Moulded housings in glass-filled PBT are laid into an aluminium nest all day, and each stands on three small supports. Please design that support. We use 240 a year.

The nest's floor is 8 mm thick and has a reamed 6 mm H7 through hole for each one. The housing's underside must sit 2 mm above the floor, at the same height on all three. The nearest nest wall is 7 mm from the hole's axis.

A clamp presses about 55 N over a support. If somebody leans on a part, one support may take 400 N. The plastic is abrasive and slides a little each time it is laid in. The support must not work loose, and nothing may project below the nest, which lies on a flat plate.

Glass fibre would soon wear a pad cut into the aluminium, and wear here changes the part's height. So the pad is a separate piece of O1 tool steel, turned, hardened to 60 HRC, then ground on its shank and face.

The head is 10 mm across and 2 mm high, the height asked for. Its 5 mm radius leaves 2 mm to the nearest wall. With 400 N on it the plastic sees about 5 MPa.

The shank is 6.02 mm for a press fit in the 6 mm hole and reaches 7 mm down, so it ends 1 mm above the nest's underside. A 0.5 mm chamfer starts it straight.

Under the head the shank is relieved to 5.4 mm over 1 mm. The grinding wheel can run out there, and the head seats flat on the floor with no corner radius to hold it up.

CAD program (build123d, mm):

```python
"""Rest pad."""

from build123d import *

LEAD_IN = 0.5
PIN_PRESS = 0.02
UNDERCUT = (1, 0.3)  # width and depth of a grinding relief
PIN_D = 6
PAD_D = 10
PAD_T = 2
PAD_SHANK = 7
CENTRE = [(0, 0)]
UP = (Align.CENTER, Align.CENTER, Align.MIN)


def on_face(face, at, spots):
    axis = "XYZ".index(face[1])
    normal = [float(face[0] + "1") * (k == axis) for k in range(3)]
    across = (1, 0, 0) if axis else (0, 1, 0)
    return Locations(*[Plane((*s[:axis], at, *s[axis:]), across, normal).location for s in spots])


def boss(face, at, spots, d, height):
    with on_face(face, at, spots):
        Cylinder(d / 2, height, align=UP)


with BuildPart() as piece:
    boss("+Z", -PAD_SHANK, CENTRE, PIN_D + PIN_PRESS, PAD_SHANK - UNDERCUT[0])
    chamfer(piece.edges().sort_by(Axis.Z)[0], LEAD_IN)
    boss("-Z", 0, CENTRE, PIN_D - 2 * UNDERCUT[1], UNDERCUT[0])
    boss("+Z", 0, CENTRE, PAD_D, PAD_T)

result = piece.part
```
